- Ring that finishes the neck of a window cleaning robot, gives the hand an edge and carries a snap-in cover. 50,000 a year; resellers choose its colour.
- Datum: the neck's axis; heights from the glass.
- It stands on the neck's flat top at 70 mm, 93.4 mm across. The 2 mm roof there has a 72 mm hole, and four pilots for 2.9 mm tapping screws at radius 39.2 mm, at 45° to x and y. A 4 mm sprue mark lies at y -40.2.
- A 16.5 mm button at y 52 needs finger room.
- The cover is 1.6 mm thick, lies flush and follows the ring's inner edge. Four hooks at radius 33.85 mm catch under a face at height 67.
- Lifting load: 12 N. Nothing above 85 mm.

The colour should change with the pellets alone, so this is one ABS moulding, drawn in a straight pull.

It is 95 mm across, just over the neck's edge, and rises to 75.5 mm. An 11 mm radius notch leaves over 2 mm beside the button. The rim is 4 mm wide; a groove from below, 1.6 mm wide and 2.9 mm deep, keeps it from being a solid lump that would sink.

Inside the rim, a recess 1.6 mm deep with a 1 mm ledge takes the cover flush. A 1.2 mm flange carries the four screws, whose heads the cover hides, and a 5.5 mm hole clears the sprue mark. A 2.9 mm pan head is up to 2.4 mm high, and between flange and cover there are 5.5 - 1.2 - 1.6 = 2.7 mm, which leaves 0.3 mm over the heads. A 1.5 mm flange would leave them nothing to spare and, moulded slightly thick, would lift the cover off its ledge; 1.2 mm is still ample for 3 N a screw.

A collar drops through the roof's hole to height 67. It centres the ring with about 0.15 mm of play all round, and its lower edge is the face that the hooks catch. Its 68 mm bore leaves them 0.15 mm. The lifting load is small for four screws.

The model, in FreeCAD:

```python
"""Grip ring."""

from math import cos, radians, sin, sqrt, tan

import FreeCAD as App
import Part
from FreeCAD import Vector

TOP_Z = 70
GRIP_Z = 75.5
GRIP_R = 47.5
GRIP_RIM = 4
GRIP_NOTCH_R = 11
GRIP_BLEND = 1.2
BUTTON_Y = 52
DRAFT = 1
CLEAR_D = 3.3
HATCH_R = 36
GRIP_SCREW_R = 39.2
GRIP_FLANGE = 1.2  # keeps the screws' heads 0.3 mm clear of the cover
COVER_T = 1.6
SHELL_GATE = (0, -40.2)
GRIP_SCREWS = [(GRIP_SCREW_R * cos(radians(a)), GRIP_SCREW_R * sin(radians(a))) for a in (45, 135, 225, 315)]
COLLAR_R = 34
COLLAR_Z = 67


def drafted(inset, root, tip, angle=DRAFT):
    """Extrudes the grip's outline from the height root to the height tip, narrowing by the draft."""
    narrowing = abs(tip - root) * tan(radians(angle))
    return Part.makeLoft([grip_outline(root, inset), grip_outline(tip, inset, narrowing)], True, True)


def post(d, root, tip, angle=DRAFT):
    """Round boss on the axis, d across at the tip and wider by the draft at the root."""
    height = abs(tip - root)
    radii = (d / 2 + height * tan(radians(angle)), d / 2)
    return Part.makeCone(*(radii if tip > root else radii[::-1]), height, Vector(0, 0, min(root, tip)))


def holes(places, d, z0, z1):
    """Straight holes between two heights."""
    return [Part.makeCylinder(d / 2, z1 - z0, Vector(x, y, z0)) for x, y in places]


def grip_outline(z, inset=0, narrowing=0):
    """A circle with a notch for the button, its corners rounded; narrowing offsets it inwards."""
    grip_r = GRIP_R - inset
    notch_r = GRIP_NOTCH_R + inset
    corner_r = max(1.5 - inset / 4, 0.6)
    notch = Vector(0, BUTTON_Y + 0.5, z)

    # centre of the right corner's arc, tangent to both circles
    y = ((grip_r - corner_r) ** 2 - (notch_r + corner_r) ** 2 + notch.y ** 2) / (2 * notch.y)
    x = sqrt((grip_r - corner_r) ** 2 - y ** 2)
    centre = Vector(x, y, z)
    to_rim = Vector(x, y, 0).normalize()
    to_notch = (notch - centre).normalize()
    to_corner = (to_rim + to_notch).normalize()

    grip_r -= narrowing
    notch_r += narrowing
    corner_r -= narrowing
    right = [centre + d * corner_r for d in (to_rim, to_corner, to_notch)]
    left = [Vector(-p.x, p.y, p.z) for p in right]
    arcs = [
        Part.Arc(left[0], Vector(0, -grip_r, z), right[0]),
        Part.Arc(right[0], right[1], right[2]),
        Part.Arc(right[2], Vector(0, notch.y - notch_r, z), left[2]),
        Part.Arc(left[2], left[1], left[0]),
    ]
    return Part.Wire([arc.toShape() for arc in arcs])


def make_grip_ring():
    seat_z, flange_z = GRIP_Z - COVER_T, TOP_Z + GRIP_FLANGE
    ring = drafted(0, TOP_Z, GRIP_Z)
    top_edges = [e for e in ring.Edges if e.BoundBox.ZMin > GRIP_Z - 0.01]
    ring = ring.makeFillet(GRIP_BLEND, top_edges)
    ring = ring.cut(drafted(GRIP_RIM, GRIP_Z, seat_z))
    ring = ring.cut(drafted(GRIP_RIM + 1, seat_z, flange_z))

    groove = Part.Face(grip_outline(TOP_Z, 1.6)).extrude(Vector(0, 0, 2.9))
    groove = groove.cut(Part.Face(grip_outline(TOP_Z, 3.2)).extrude(Vector(0, 0, 2.9)))
    ring = ring.cut(groove)

    ring = ring.fuse(post(2 * (HATCH_R - 0.2), TOP_Z, COLLAR_Z)).removeSplitter()
    cuts = holes([(0, 0)], 2 * COLLAR_R, COLLAR_Z, flange_z)
    cuts += holes(GRIP_SCREWS, CLEAR_D, TOP_Z, flange_z)
    cuts += holes([SHELL_GATE], 5.5, TOP_Z, flange_z)  # clears the mark of the shell's sprue
    for hole in cuts:
        ring = ring.cut(hole)
    return ring.removeSplitter()


result = make_grip_ring()
Part.show(result)
```
